The table drive of a benchtop dispenser is a long, flat module that rests on three of these members across the base. All three should be the same piece: 900 a year.

Datum: middle of the top face, x across the machine.
- The ends lie on aluminium shelves 20 mm below the datum, from x ±178 to the side walls at ±200.
- Each shelf has M6 threads, 10 deep, at x ±189, y ±11. Between them, at y 0, a 6 mm dowel stands 5 mm proud.
- The module lies on a 3 mm steel strip on the top face, and is held through it by two M5 screws from above at x ±15. They reach 12 mm below the datum.
- Front and rear members also hold a 6 mm dowel at the centre, 7.5 mm proud.
- Sheet covers lie on the top face, so no screw head may rise above it.
- Load: 80 N at the middle, with at most 0.1 mm of sag. Indoors.

The shelves and the module fix the height at 20 mm, which leaves the width to choose. A 40 mm wide aluminium bar has a second moment of 26,700 mm⁴. With its ends taken as hinged it sags 80 x 378³ / (48 x 69,000 x 26,700) = 0.05 mm. Half the width would reach the limit and leave no room for two rows of M6 screws.

Flat 6061-T6 bar comes in this section, so the piece is sawn to 399 mm, 0.5 mm short of each wall, then drilled and tapped. The M6 heads sit in counterbores 9 mm deep and stay 3 mm below the covers. Holes of 6.04 mm slip over the shelf dowels. The M5 threads are 13.5 mm deep for the 12 mm that the screws reach. The centre hole is reamed to 5.98 mm for a press fit. It is in all three members, and stays empty in the middle one.

CAD program (build123d, mm):

```python
"""Cross member. The origin is the middle of its underside; the brief's datum, the middle of the top face, lies at z = 20."""

from functools import cache
from build123d import *

UP = (0, 0, 1)
STANDING, HANGING = (Align.CENTER, Align.CENTER, Align.MIN), (Align.CENTER, Align.CENTER, Align.MAX)
BOTH = (-1, 1)
PITCH = {3: 0.5, 4: 0.7, 5: 0.8, 6: 1}
TAP_DRILL = {3: 2.5, 4: 3.3, 5: 4.2, 6: 5}
CLEARANCE = {3: 3.4, 4: 4.5, 5: 5.5, 6: 6.6}
COUNTERBORE = {3: 6, 4: 8, 5: 10, 6: 11}
LEAD_IN = 0.5
DOWEL_D = 6
LONG_DOWEL_IN = 8.5
DOWEL_PRESS = DOWEL_D - 0.02
DOWEL_SLIP = DOWEL_D + 0.04
BASE_W = 460
BASE_H = 118
DECK_T = 3
SIDE_W = 30
SHELF_H = 95
INNER_W = BASE_W - 2 * SIDE_W
CROSS_W = 40
CROSS_H = BASE_H - DECK_T - SHELF_H
CROSS_BOLT_X, CROSS_BOLT_Y, CROSS_BOLT_SUNK = 189, 11, 9
BODY_SCREW_Y = 15


def at(point, out=UP):
    return Plane(origin=point, z_dir=out).location


def grid(x_pitch, y_pitch, x=0, y=0, z=0):
    """The four corners of a hole pattern."""
    return [(x + i * x_pitch / 2, y + j * y_pitch / 2, z) for i in BOTH for j in BOTH]


def drilled(points, out, d, depth):
    """Holes from the face that looks along out."""
    with Locations(*[at(p, out) for p in points]):
        Cylinder(d / 2, depth, align=HANGING, mode=Mode.SUBTRACT)


def tapped(points, out, m, depth, blind=True):
    drilled(points, out, m, depth)
    if blind:
        drilled(points, out, TAP_DRILL[m], depth + 2.5 * PITCH[m])


def counterbored(points, out, m, depth, sunk):
    drilled(points, out, CLEARANCE[m], depth)
    drilled(points, out, COUNTERBORE[m], sunk)


def lead_in(points, out, d):
    with Locations(*[at(p, out) for p in points]):
        Cone(d / 2, d / 2 + LEAD_IN, LEAD_IN, align=HANGING, mode=Mode.SUBTRACT)


def reamed(points, out, d, depth):
    """Dowel holes, with a lead-in."""
    drilled(points, out, d, depth)
    lead_in(points, out, d)


@cache
def make_cross_member():
    with BuildPart() as bar:
        Box(INNER_W - 1, CROSS_W, CROSS_H, align=STANDING)
        counterbored(grid(2 * CROSS_BOLT_X, 2 * CROSS_BOLT_Y, z=CROSS_H), UP, 6, CROSS_H, CROSS_BOLT_SUNK)
        tapped([(s * BODY_SCREW_Y, 0, CROSS_H) for s in BOTH], UP, 5, 13.5)
        drilled([(s * CROSS_BOLT_X, 0, CROSS_H) for s in BOTH], UP, DOWEL_SLIP, CROSS_H)
        reamed([(0, 0, CROSS_H)], UP, DOWEL_PRESS, LONG_DOWEL_IN + 1)
    return bar.part


result = make_cross_member()
```
